Motor pinion for the waist of a robot arm, 300 a year.

All distances run down the shaft from the motor's mounting face. The shaft is 19 mm thick to 21 mm, then 14 mm thick to its end at 38 mm. It has a 5 mm wide parallel key on the thin part and an M5 thread in its end, for a screw and a 20 mm washer.

The pinion drives a gear of module 1.5 with 80 teeth, 20° pressure angle, whose teeth lie from 24 to 38 mm. The centres are fixed at 75 mm. Motor torque peaks at 9.5 N m in both directions, at up to about 3,300 rpm, in grease. The waist should feel tight when it reverses.

Centres of 75 mm and an 80-tooth gear leave 20 teeth, a 4:1 step. The tooth force is 9.5 / 0.015 = 630 N. Over the gear's 14 mm width that bends the root with about 630 / (14 × 1.5 × 0.32) = 94 MPa, so wear decides the material: 16MnCr5, hobbed, case hardened and ground on the flanks.

The body is 18 mm long. It bears on the shaft's shoulder at 21 mm and ends at 39 mm, 1 mm past the shaft, so the end washer clamps the pinion and not the shaft. The teeth run the full length and overlap the gear on both sides.

The 14 mm bore is ground after hardening, to run true. A 5 mm keyway is broached 2.3 mm deep, which leaves about 3.5 mm of metal under the tooth roots. Each tooth is only 0.015 mm thin, as the centres can't be adjusted.

The part in CadQuery (millimetres):

```python
"""J1 pinion, for the waist. z = 0 is the end under the washer, 39 mm from the motor's mounting face; z runs back toward the motor, to the shaft's shoulder at z = 18."""

import math
import cadquery as cq


class Gear:
    """backlash: what each tooth is thinner than its half of the pitch."""

    def __init__(self, module, teeth, start, end, backlash):
        self.module = module
        self.teeth = teeth
        self.start = start
        self.end = end
        self.backlash = backlash

    @property
    def radius(self):
        return self.module * self.teeth / 2

    @property
    def tip(self):
        return self.module * (self.teeth + 2)


def polar(radius, angle):
    return radius * math.cos(math.radians(angle)), radius * math.sin(math.radians(angle))


EDGE_BREAK = 0.5
BACKLASH = 0.015
KEYS = {12: (4, 1.8), 14: (5, 2.3), 22: (6, 2.8)}  # DIN 6885 keys by shaft: width, depth in the hub
J1_PINION = Gear(1.5, 20, 0, 18, BACKLASH)


def tooth_gaps(gear):
    """The ring of gaps round an involute gear of 20 degrees, whose first tooth points along x."""
    base, root, tip = gear.radius * math.cos(math.radians(20)), gear.radius - 1.25 * gear.module, gear.tip / 2 + 0.05

    def flank(r, tooth, way):
        roll = [math.tan(a) - a for a in (math.radians(20), math.acos(min(base / r, 1)))]
        half = (math.pi * gear.module / 2 - gear.backlash) / (2 * gear.radius) + roll[0] - roll[1]
        return polar(r, 360 * tooth / gear.teeth + way * math.degrees(half))

    middle = (base + tip) / 2
    ring = cq.Workplane("XY", origin=(0, 0, gear.start)).circle(tip + 1).moveTo(*flank(root, 0, -1))
    for k in range(gear.teeth):
        if k:
            ring = ring.lineTo(*flank(root, k, -1))
        ring = (
            ring.lineTo(*flank(base, k, -1))
            .threePointArc(flank(middle, k, -1), flank(tip, k, -1))
            .lineTo(*flank(tip, k, 1))
            .threePointArc(flank(middle, k, 1), flank(base, k, 1))
            .lineTo(*flank(root, k, 1))
        )
    return ring.close().extrude(gear.end - gear.start)


def keyway(shaft, length):
    """A hub's keyway, on +x."""
    width, depth = KEYS[shaft]
    return cq.Workplane("XY").box(shaft / 2 + depth, width, length, centered=(False, True, False))


gear = J1_PINION
keyed_on = 14

blank = (
    cq.Workplane("XY")
    .circle(gear.tip / 2)
    .circle(keyed_on / 2)
    .extrude(gear.end)
    .faces("|Z")
    .edges()
    .chamfer(EDGE_BREAK)
)

result = blank.cut(tooth_gaps(gear)).cut(keyway(keyed_on, gear.end))
```
